A rocking arm on a library robot needs bearings at its pivot. The arm is aluminium, 45 mm thick, with a 20 mm bore right through and 0.5 mm chamfers at its mouths. It swings on a fixed steel pin of 15.9 mm between two steel plates that stand 50 mm apart, and must neither rub bare on them nor have more than 1 mm of side play in total.

Movement is slow, 4.2° each way, whenever the floor changes slope. Each pivot carries 750 N, and 1,500 N on a bump, plus side force when the robot turns. Two thirds of the load comes from the drive wheel, whose middle stands 55 mm outboard of the arm's, so it also tilts the arm on its pin. Nobody will grease it on schedule, and there is dust. Two bearings go into each arm, one from each face; we need 800 a year.

Small, slow swings under load with little grease suit a plain bronze bush; a ball bearing would rock on the same few balls. I turn it from phosphor bronze bar in one piece with its flange, which keeps the arm off the plate.

The body is 16 mm long. Pressed in from opposite faces, two of them sit at the ends of the bore, where they best resist tilting; their middles are 45 − 16 = 29 mm apart. On a bump each takes half of the 1,500 N, and the wheel's 1,000 N, 55 mm outboard, adds 1,000 × 55 / 29 = 1,900 N to the outer one. That bush then sees 2,650 / (16 × 16) = about 10 MPa, which phosphor bronze still bears at so slow a swing, provided that the 13 mm between the bushes is packed with grease at assembly.

The outside is 20.06 mm for a press fit, with a tapered lead at the end that enters first. Pressing closes the 16 mm bore by about 0.04 mm, which leaves 0.06 mm round the pin. The flange is 28 mm across and 2.1 mm thick: 45 + 2 × 2.1 = 49.2 mm, so 0.8 mm of side play remains.

The model, in CadQuery:

```python
"""Pivot bush."""

import cadquery as cq

RAIL_W = 50
ROCKER_T = 45
PIVOT_PLAY = 0.8
BUSH_PRESS = 0.06

bore = 16
d = 20 + BUSH_PRESS
length = 16
flange_d = 28
flange_t = (RAIL_W - ROCKER_T - PIVOT_PLAY) / 2

a, b = bore / 2, d / 2
result = (
    cq.Workplane("XZ")
    .polyline([
        (a, 0.5 - length),
        (a + 0.5, -length),
        (b - 0.5, -length),
        (b, 1 - length),
        (b, 0),
        (flange_d / 2, 0),
        (flange_d / 2, flange_t),
        (a + 0.5, flange_t),
        (a, flange_t - 0.5),
    ])
    .close()
    .revolve(360, (0, 0), (0, 1))
)
```
